This toothed ring drives the inboard side of a link track on a small robot, in step with a 20-tooth ring further out. The hinges are 7.6 apart, with round knuckles of 3.2. Each link has a window 2.8 wide for the tooth, crossed by a bridge 2.7 outside the hinge line, and a link can arrive 1 mm to one side. From the ring's outboard face, a square spigot enters: 7 mm there, corners 1.2, narrowing inward by 0.6 degrees a side. A hub end of 12 mm bears on the inboard face. The track pulls with 2 N. Yearly need: 6,000, the same for left and right.

A pull of 2 N is nothing for a plastic tooth, so guiding and moulding decide the shape. ABS, moulded on a flat parting, gives all 20 teeth at once.

Twenty hinges at 7.6 lie on a circle of 48.6. Between the teeth are seats of 1.75 radius for the 1.6 knuckles. The tooth tips stand at 26.3 radius; the bridge passes at 26.7, so they clear it by 0.4. The ring is 2.2 thick, which leaves 0.3 on each side in the window.

That alone would jam on a link that comes in 1 mm aside. So both flanks fall back by 0.7 over the last 2.6, to a tip 0.8 thick, which finds the window and steers the link over.

The square hole follows the spigot's taper, 0.04 tight, with a 0.4 lead-in. A thin rim 2.8 high on the inboard face stiffens the disc, and eight 7 mm holes save material.

CAD program (build123d, mm):

```python
"""Inner sprocket. The origin lies on the axis, in the disc's inboard face; z points outboard."""

import math
from build123d import *

link_pitch = 7.6  # from pin to pin, under pull
knuckle_d = 3.2
draft = 0.6
root_r = 0.6
sprocket_teeth, tooth_tip_r, tooth_tip_width, tooth_thick = 20, 26.3, 1.4, 2.2
tooth_taper, tooth_lead = 2.6, 0.7  # a flank that faces a link's web falls back so far toward the tip, and steers a link in that arrives 1 aside
rim_bore = 37.2
spigot_side = 7
spigot_round = 1.2
drive_grip, lead_in = 0.04, 0.4  # the spigot is so much larger than the square hole, across the flats; the hole's chamfer
lightening_count, lightening_d, lightening_r = 8, 7, 13
lean = math.tan(math.radians(draft))
tooth_angle = 360 / sprocket_teeth
pitch_r = link_pitch / 2 / math.sin(math.radians(tooth_angle / 2))


class Round(BasePartObject):
    """A cylinder of diameter d between two values along z, or along another axis."""

    def __init__(self, d, start, end, along=(0, 0, 1), mode=Mode.ADD):
        super().__init__(Solid.make_cylinder(d / 2, abs(end - start), Plane(Vector(along) * min(start, end), z_dir=along)), mode=mode)


def half_section(*points):
    """The face that is revolved about z, from (radius, z) corners; a third number rounds that corner."""
    face = Face(Wire.make_polygon([(r, 0, z) for r, z, *_ in points]))
    for r, z, radius in [point for point in points if len(point) == 3]:
        face = face.fillet_2d(radius, [face.vertices().sort_by_distance((r, 0, z))[0]])
    return face


def toothed_ring():
    """The outline of a sprocket ring, with a seat for a knuckle between each two teeth."""
    seat_r = knuckle_d / 2 + 0.15
    with BuildSketch() as tooth:
        Polygon((pitch_r - 2.3, -3.2), (tooth_tip_r, -tooth_tip_width / 2), (tooth_tip_r, tooth_tip_width / 2), (pitch_r - 2.3, 3.2), align=None)
        fillet(tooth.vertices().group_by(Axis.X)[-1], 0.7)
    with BuildSketch() as ring:
        Circle(pitch_r - seat_r + 0.5)
        with PolarLocations(0, sprocket_teeth):
            add(tooth.sketch)
        with PolarLocations(pitch_r, sprocket_teeth, tooth_angle / 2):
            Circle(seat_r, mode=Mode.SUBTRACT)
    return ring.sketch


def tooth_flank(z, way):
    """What is turned off the teeth's face at z, which looks that way along the axis."""
    return half_section((tooth_tip_r - tooth_taper, z), (tooth_tip_r + tooth_taper, z), (tooth_tip_r + tooth_taper, z - 2 * way * tooth_lead))


def square_taper(top, start, end, less=0.0):
    """The square spigot that enters the ring, with its root at the height top, from start to end under the root, and thinner by less."""
    with BuildPart() as taper:
        for depth in (start, end):
            thinner = less + 2 * depth * lean
            with BuildSketch(Plane.XY.offset(top - depth)):
                RectangleRounded(spigot_side - thinner, spigot_side - thinner, spigot_round - thinner / 2)
        loft()
    return taper.part


with BuildPart() as sprocket:
    extrude(toothed_ring(), tooth_thick)
    revolve(half_section((rim_bore / 2, 0), (rim_bore / 2 + 0.2, -2.8), (rim_bore / 2 + 1.2, -2.8), (rim_bore / 2 + 1.4, 0)), Axis.Z)  # stiffening rim
    fillet([edge for edge in sprocket.edges().filter_by_position(Axis.Z, 0, 0) if edge.is_closed], root_r)
    revolve([tooth_flank(0, -1), tooth_flank(tooth_thick, 1)], Axis.Z, mode=Mode.SUBTRACT)
    add(square_taper(tooth_thick, 0, tooth_thick, drive_grip), mode=Mode.SUBTRACT)
    chamfer(sprocket.faces().sort_by(Axis.Z)[-1].inner_wires()[0].edges(), lead_in)
    with PolarLocations(lightening_r, lightening_count):
        Round(lightening_d, 0, tooth_thick, mode=Mode.SUBTRACT)

result = sprocket.part
```
